The front end of a servo motor needs a shield that carries the main bearing and bolts the motor to its machine. Measured rearward from the mounting face, the machine takes a 70 h7 pilot 3 mm high and has four M6 threads on a 90 mm circle, on the diagonals of an 80 mm square; two opposite ones get screws. A bearing 47 mm across and 14 wide lies from 1.5 to 15.5 mm; a plate behind it must press on its outer ring, drawn by four M3 screws from the front at 28.5 mm radius on the diagonals. The housing tube meets the shield at 11 mm with a 70 mm bore, sealed by a 1.5 mm O-ring, and four M4 screws at ±34.5, ±20 mm pull it up. A 20 mm shaft turns through the middle; a circlip on it, whose lugs sweep a 27 mm circle, lies against the bearing's front from 0.3 to 1.5 mm. The bearing brings up to 400 N across and, with its preload, 180 N along, indoors in belt dust; 3,000 are made a year.

Hub, pockets and flange in one piece, 3,000 times a year, point to die-cast A380, with the seats turned afterwards.

The shield ends at 15.3 mm, so the bearing stands up to 0.2 mm proud and the plate clamps the ring, not the casting. A 54 mm hub leaves 3.5 mm round the bearing. Four pockets between hub and spigot keep the walls even, and the 7 mm ribs that part them carry the M3 screws. The heads of these sink into the pilot, clear of the machine.

The corner ears are 8 mm thick with 6.6 mm holes. Arc-shaped recesses 6 mm deep lighten the flange round the pilot, where the metal would otherwise be thickest. The M4 holes are tapped through the full 11 mm. A 20.8 mm hole leaves 0.4 mm round the shaft: it keeps out coarse dust, not water.

The model, in build123d:

```python
"""Front shield."""

import math
from build123d import *

DRAFT, CORE_DRAFT, CAST_STOCK, CAST_R, LEAD_IN = 1, 3, 0.6, 0.8, 0.5
TAP_DRILL = {2: 1.6, 2.5: 2.05, 3: 2.5, 4: 3.3, 5: 4.2, 6: 5}
CLEAR = {2: 2.4, 2.5: 2.9, 3: 3.4, 4: 4.5, 6: 6.6}
GROOVE_W = 2
GROOVE_DEPTH = 1.15
SPIGOT_PLAY = 0.03
FLANGE, FLANGE_T, FLANGE_CORNER_D, PILOT_D, PILOT_H, MOUNT_R = 80, 8, 104, 70, 3, 45
FRAME_Y = 11
BAND_W = 48
BAND_R = 2.5
WAIST_D = 77.5
WAIST_R = 3
TIE_X = 34.5
TIE_Z = 20
FRONT_SEAT_D = 70
SPIGOT_L = 4.5
SPIGOT_WALL = 3.2
FRONT_BEARING = (20, 47, 14, 28.6)
KEEPER_Y, KEEPER_NIP = FRAME_Y + SPIGOT_L, 0.2  # the outer ring stands 0.08 to 0.2 proud of the shield, so the keeper clamps it
FRONT_END_Y = KEEPER_Y - KEEPER_NIP
FRONT_BEARING_Y = KEEPER_Y - FRONT_BEARING[2]
KEEPER_T = 3
KEEPER_R = 28.5
KEEPER_SCREW_L = 16
KEEPER_SINK_D = 6
FRONT_WALL, FRONT_RECESS_D, FRONT_HOLE_D, FRONT_HUB_D, POCKET_FLOOR_Y, KEEPER_BOSS_W = 2.5, 41, 20.8, 54, 2, 7
FLANGE_RECESS, FLANGE_RECESS_R, FLANGE_RECESS_W, FLANGE_RECESS_ARCS = 6, 38.2, 2.8, ((15, 22), (38.5, 75))
REAR_CORNER_R = 3.5


def polar(r, angle):
    return r * math.cos(math.radians(angle)), r * math.sin(math.radians(angle))


DIAGONALS = (45, 135, 225, 315)
MOUNT_HOLES = [polar(MOUNT_R, a) for a in DIAGONALS]
KEEPER_HOLES = [polar(KEEPER_R, a) for a in DIAGONALS]
TIE_HOLES = [(i * TIE_X, j * TIE_Z) for i, j in ((1, 1), (-1, 1), (-1, -1), (1, -1))]


def half_section(points):
    """A turned outline from (radius, z) points; a third number rounds that corner."""
    with BuildSketch(Plane.XZ) as section:
        Polygon(*[p[:2] for p in points], align=None)
        for r, z, corner in (p for p in points if len(p) == 3):
            fillet(section.vertices().sort_by_distance((r, z, 0))[0], corner)
    return section.sketch


def circles(d, places, z=0):
    with BuildSketch(Plane.XY.offset(z)) as faces:
        with Locations(*places):
            Circle(d / 2)
    return faces.sketch


def cross_outline(width, corner, z=0):
    """Four raised bands round a waist, as on the housing tube."""
    with BuildSketch(Plane.XY.offset(z)) as outline:
        Rectangle(width, BAND_W)
        Rectangle(BAND_W, width)
        Circle(WAIST_D / 2)
        corners = outline.vertices().group_by(lambda v: round(math.hypot(v.X, v.Y), 2))
        fillet(corners[-1], corner)
        fillet(outline.vertices().group_by(lambda v: round(math.hypot(v.X, v.Y), 2))[0], WAIST_R)
    return outline.sketch


def spigot_points(seat_d, root, tip):
    """A spigot with its O-ring groove and lead-in, from the shoulder at z = root to its end at z = tip."""
    r, way = (seat_d - SPIGOT_PLAY) / 2, math.copysign(1, tip - root)
    floor, middle = seat_d / 2 - GROOVE_DEPTH, (root + tip) / 2
    a, b = middle - way * GROOVE_W / 2, middle + way * GROOVE_W / 2
    return [(r, root), (r, a), (floor, a), (floor, b), (r, b), (r, tip - way * LEAD_IN), (r - LEAD_IN, tip)]


def flange_outline(z):
    with BuildSketch(Plane.XY.offset(z)) as outline:
        Rectangle(FLANGE, FLANGE)
        Circle(FLANGE_CORNER_D / 2, mode=Mode.INTERSECT)
        fillet(outline.vertices(), BAND_R)
    return outline.sketch


def front_pockets():
    """Four cored pockets between the bearing hub and the spigot, parted by the keeper screws' bosses."""
    with BuildSketch(Plane.XY.offset(FRONT_END_Y + CAST_STOCK)) as pockets:
        Circle(FRONT_SEAT_D / 2 - SPIGOT_WALL)
        Circle(FRONT_HUB_D / 2, mode=Mode.SUBTRACT)
        for angle in DIAGONALS[:2]:
            Rectangle(FLANGE, KEEPER_BOSS_W, rotation=angle, mode=Mode.SUBTRACT)
        fillet(pockets.vertices(), 1.8)
    return pockets.sketch


def flange_recesses():
    """The flange face is cored out round the pilot, so that its heavy corners freeze sound."""
    with BuildSketch(Plane.XY.offset(-CAST_STOCK)) as recesses:
        for start, end in FLANGE_RECESS_ARCS:
            arc = Edge.make_circle(FLANGE_RECESS_R, start_angle=start, end_angle=end)
            SlotArc(arc, FLANGE_RECESS_W)
        mirror(about=Plane.XZ)
        mirror(about=Plane.YZ)
    return recesses.sketch


def front_casting():
    s, top, nose = CAST_STOCK, FRONT_END_Y + CAST_STOCK, -PILOT_H - CAST_STOCK
    pilot, seat, bore, floor = PILOT_D / 2 + s, FRONT_SEAT_D / 2 + s, FRONT_BEARING[1] / 2 - s / 2, FRONT_WALL - PILOT_H
    with BuildPart() as casting:
        extrude(flange_outline(-s), FLANGE_T + s, taper=DRAFT)
        extrude(cross_outline(FLANGE, REAR_CORNER_R, -s), FRAME_Y + 2 * s, taper=DRAFT)
        revolve(half_section([(0, nose), (pilot - 0.2, nose), (pilot, -s, CAST_R), (pilot + 1, -s), (seat + 1, FRAME_Y + s), (seat, FRAME_Y + s, CAST_R),
                              (seat - 0.2, top), (0, top)]), Axis.Z)
        revolve(half_section([(0, nose), (FRONT_HOLE_D / 2 - s, nose), (FRONT_HOLE_D / 2 - s / 2, floor), (FRONT_RECESS_D / 2 - 0.3, floor, CAST_R),
                              (FRONT_RECESS_D / 2, FRONT_BEARING_Y + s), (bore - 0.5, FRONT_BEARING_Y + s, CAST_R), (bore, top), (0, top)]), Axis.Z, mode=Mode.SUBTRACT)
        extrude(front_pockets(), POCKET_FLOOR_Y - top, taper=CORE_DRAFT, mode=Mode.SUBTRACT)
        fillet(casting.edges().filter_by_position(Axis.Z, POCKET_FLOOR_Y - 0.01, POCKET_FLOOR_Y + 0.01), CAST_R)
        extrude(circles(CLEAR[6] - s / 2, MOUNT_HOLES, FLANGE_T), -FLANGE_T - s, taper=CORE_DRAFT, mode=Mode.SUBTRACT)
        extrude(circles(TAP_DRILL[4] - s / 4, TIE_HOLES, FRAME_Y + s), -FLANGE_T, taper=CORE_DRAFT, mode=Mode.SUBTRACT)
        extrude(circles(KEEPER_SINK_D - s, KEEPER_HOLES, nose), POCKET_FLOOR_Y - nose, taper=CORE_DRAFT, mode=Mode.SUBTRACT)
        extrude(circles(CLEAR[3] - s / 2, KEEPER_HOLES, top), FRAME_Y / 2 - top, taper=CORE_DRAFT, mode=Mode.SUBTRACT)
        extrude(flange_recesses(), FLANGE_RECESS + s, taper=CORE_DRAFT, mode=Mode.SUBTRACT)
        fillet(casting.edges().filter_by_position(Axis.Z, FLANGE_RECESS - 0.01, FLANGE_RECESS + 0.01), CAST_R)
    return casting.part


FRONT_PILOT = [((PILOT_D - SPIGOT_PLAY) / 2 - LEAD_IN, -PILOT_H), ((PILOT_D - SPIGOT_PLAY) / 2, LEAD_IN - PILOT_H), ((PILOT_D - SPIGOT_PLAY) / 2, 0)]
FRONT_SPIGOT = spigot_points(FRONT_SEAT_D, FRAME_Y, FRONT_END_Y)
FRONT_SEAT = [(FRONT_BEARING[1] / 2 + LEAD_IN, FRONT_END_Y), (FRONT_BEARING[1] / 2, FRONT_END_Y - LEAD_IN), (FRONT_BEARING[1] / 2, FRONT_BEARING_Y)]
KEEPER_SCREW_Y = KEEPER_Y + KEEPER_T - KEEPER_SCREW_L

casting = front_casting()
with BuildPart() as shield:
    add(casting)
    revolve(half_section([(FRONT_HOLE_D / 2, -PILOT_H), *FRONT_PILOT, (FLANGE, 0), (FLANGE, FRAME_Y), *FRONT_SPIGOT, *FRONT_SEAT,
                          (FRONT_HOLE_D / 2, FRONT_BEARING_Y)]), Axis.Z, mode=Mode.INTERSECT)
    extrude(circles(CLEAR[6], MOUNT_HOLES), FRAME_Y, mode=Mode.SUBTRACT)
    extrude(circles(4, TIE_HOLES), FRAME_Y, mode=Mode.SUBTRACT)  # M4
    with Locations(Plane((0, 0, -PILOT_H), x_dir=(1, 0, 0), z_dir=(0, 0, -1))), Locations(*KEEPER_HOLES):
        CounterBoreHole(CLEAR[3] / 2, KEEPER_SINK_D / 2, KEEPER_SCREW_Y + PILOT_H)

result = shield.part
```
